Inside a robot's elbow box, a servo motor drives a hollow shaft by a toothed belt. This part carries the motor and lets the belt be tensioned. Datum: the hollow shaft's axis, y upward.

- Motor axis at (0, 97). It must move 3 mm up to tighten and 8 mm down, so that the endless belt can be slid on.
- Motor: 80 mm square flange, 70 mm pilot 3 mm high, four holes for M5 on a 90 mm circle, 3.6 kg.
- Fixed support: four posts with M6 threads at (±60, 18) and (±51, 41).
- Two M4 screws hang down through the box's ceiling at x = ±50, to pull the motor up. The ceiling is at y = 143, the side walls at x = ±99.
- Cables enter the hollow shaft: keep a 25 mm radius round its axis free at every setting.
- Peak belt pull: 335 N.
- 200 a year.

The motor must slide along one line and then be clamped, so this is a flat plate with slots. I cut it by laser from 8 mm S235. Steel gives the motor's M5 screws safe threads in 8 mm, and there is room for M4 threads in the plate's top edge.

The 70 mm hole takes the motor's pilot. A laser can't hold that fit in 8 mm steel, so it cuts the hole 1 mm small, and the hole is then bored to 70 H8. All four slots are 6.6 mm wide and let the screws travel 11 mm: 3 for tightening and 8 for slack.

The plate is 120 mm wide round the motor and widens to 144 mm at the feet, which keeps 8.7 mm of steel outside the outer slots. Between the feet a notch opens downward. Its roof is 36 mm above the hollow shaft's axis, and still 28 mm when the motor is fully lowered, so the cables stay clear.

The top edge is at y = 138. With the belt at its tightest it is 2 mm under the ceiling. Two M4 threads there, 18 mm deep, take the draw screws.

CAD program (CadQuery, mm):

```python
"""J4 motor plate; J4 is the robot axis that the hollow shaft drives.

The origin is on the motor's axis, 97 above the hollow shaft's, with y upward; the motor's flange lies against z = 0.
"""

import math
import cadquery as cq

PITCH = {3: 0.5, 4: 0.7, 5: 0.8, 6: 1, 8: 1.25, 10: 1.5, 12: 1.75, 16: 2}
CLEAR = {3: 3.4, 4: 4.5, 5: 5.5, 6: 6.6, 8: 9, 10: 11, 12: 13.5, 16: 17.5}
CORE = {3: 2.5, 4: 3.3, 5: 4.2, 6: 5, 8: 6.8, 10: 8.5, 12: 10.2, 16: 14}
POINT = math.tan(math.radians(20)) / 2  # height of a 140 degree drill point, in diameters

WRIST_SERVO = {"pilot": 70, "pcd": 90, "screw": 5}  # the motor on this plate
J4_POSTS = [(-60, 18), (60, 18), (-51, 41), (51, 41)]
J4_BELT_SPAN = 97
DRAW_SCREWS_Y = (-50, 50)
MOTOR_PLATE_T = 8
J4_TRAVEL = (-3, 8)
J4_PLATE_TOP = 41
J4_SLOTS = [(x, y - J4_BELT_SPAN) for x, y in J4_POSTS]


def draw_thread(x, size=4, depth=18):
    """A blind tapped hole, down from the plate's top edge."""
    drilled = depth + 3 * PITCH[size]
    bit = CORE[size]
    profile = [
        (0, 0),
        (size / 2, 0),
        (size / 2, -depth),
        (bit / 2, -depth),
        (bit / 2, -drilled),
        (0, -drilled - bit * POINT),
    ]
    return (
        cq.Workplane("XY", origin=(x, J4_PLATE_TOP, MOTOR_PLATE_T / 2))
        .polyline(profile)
        .close()
        .revolve(360, (0, 0), (0, 1))
    )


# x, y and corner radius
half = [(60, J4_PLATE_TOP, 6), (60, -30, 10), (72, -50, 10), (72, 7 - J4_BELT_SPAN, 5), (40, 7 - J4_BELT_SPAN, 5), (30, 36 - J4_BELT_SPAN, 16)]
corners = [*half, *((-x, y, r) for x, y, r in reversed(half))]

plate = cq.Workplane("XY").polyline([(x, y) for x, y, r in corners]).close().extrude(MOTOR_PLATE_T)
for x, y, r in corners:
    plate = plate.edges(cq.selectors.NearestToPointSelector((x, y, MOTOR_PLATE_T / 2))).fillet(r)

travel = J4_TRAVEL[1] - J4_TRAVEL[0]
plate = (
    plate.faces(">Z")
    .workplane(origin=(0, 0, 0))
    .pushPoints([(x, y + sum(J4_TRAVEL) / 2) for x, y in J4_SLOTS])
    .slot2D(travel + CLEAR[6], CLEAR[6], 90)
    .cutThruAll()
    .faces(">Z")
    .workplane(origin=(0, 0, 0))
    .hole(WRIST_SERVO["pilot"])
    .faces(">Z")
    .workplane(origin=(0, 0, 0))
    .polarArray(WRIST_SERVO["pcd"] / 2, 45, 360, 4)
    .hole(WRIST_SERVO["screw"])
)

for x in DRAW_SCREWS_Y:
    plate = plate.cut(draw_thread(x))

result = plate
```
